Four of these pull the two end caps of an air cylinder onto its barrel; 12,000 are needed a year.
- The caps' outer faces are 206 mm apart. At each end an M8 sleeve nut bears 25.3 mm under the face, and its thread runs from there out to 5.3 mm under the face.
- A customer's M8 screw enters the same nut from outside. The standard promises it 16 mm of free depth from the face, also after the rod has stretched.
- On its way the rod passes 8.2 mm holes in the caps and corner passages of 4.3 mm radius in the barrel, which it also keeps from turning.
- Preload is 8.7 kN. Air at 10 bar adds at most 0.5 kN, and a piston's end blow at most 2.5 kN.
- Indoor use, with some moisture in the air.

The load is plain tension on a long, thin piece in large numbers, which suits drawn wire with rolled threads. No metal is cut away, and both ends are alike, so the rod can't go in the wrong way round.

The rod is made from 7.94 mm C45 wire and is 172 mm long. That puts each end 17 mm under its face: the promised 16 mm and 1 mm for stretch and scatter. It leaves 8.3 mm of rod inside each nut, about six full turns.

The ends are extruded to 7.19 mm, the pitch diameter, and M8 is rolled on them for 12 mm. The thread so comes up to 8 mm, hardly more than the shank, and passes the 8.2 mm holes. Preload and blow together put at most 11,200 / 36.6 = 306 MPa on the thread. Zinc plating keeps off rust.

CAD program (build123d, mm):

```python
"""Tie rod."""

from build123d import *

STROKE = 100
BODY_L = 106 + STROKE  # ISO 15552 l8
TIE_THREAD, TIE_PITCH, TIE_THREAD_L = 8, 1.25, 12
TIE_SHANK_D = 25.4 * 5 / 16  # drawn wire
TIE_NECK_D, TIE_NECK_L, TIE_CONE_L = TIE_THREAD - 0.65 * TIE_PITCH, 14, 1
MOUNT_DEPTH = 16  # ISO 15552 BG, the least depth, with M8 as RT
TIE_END_ROOM = 1  # keeps that depth free as the rods stretch and the lengths scatter
TIE_X = MOUNT_DEPTH + TIE_END_ROOM
TIE_L = BODY_L - 2 * TIE_X
FINE_EDGE = 0.8


def half_section(points, plane=Plane.XY):
    """A closed sketch through the points, to be revolved."""
    with BuildSketch(plane) as section:
        with BuildLine():
            Polyline(*points, close=True)
        make_face()
    return section.sketch


with BuildPart() as rod:
    end = [(0, TIE_THREAD / 2 - FINE_EDGE), (FINE_EDGE, TIE_THREAD / 2), (TIE_THREAD_L, TIE_THREAD / 2), (TIE_THREAD_L, TIE_NECK_D / 2),
           (TIE_NECK_L, TIE_NECK_D / 2), (TIE_NECK_L + TIE_CONE_L, TIE_SHANK_D / 2)]
    revolve(half_section([(0, 0), *end, *((TIE_L - x, r) for x, r in end[::-1]), (TIE_L, 0)]), Axis.X)

result = rod.part
```
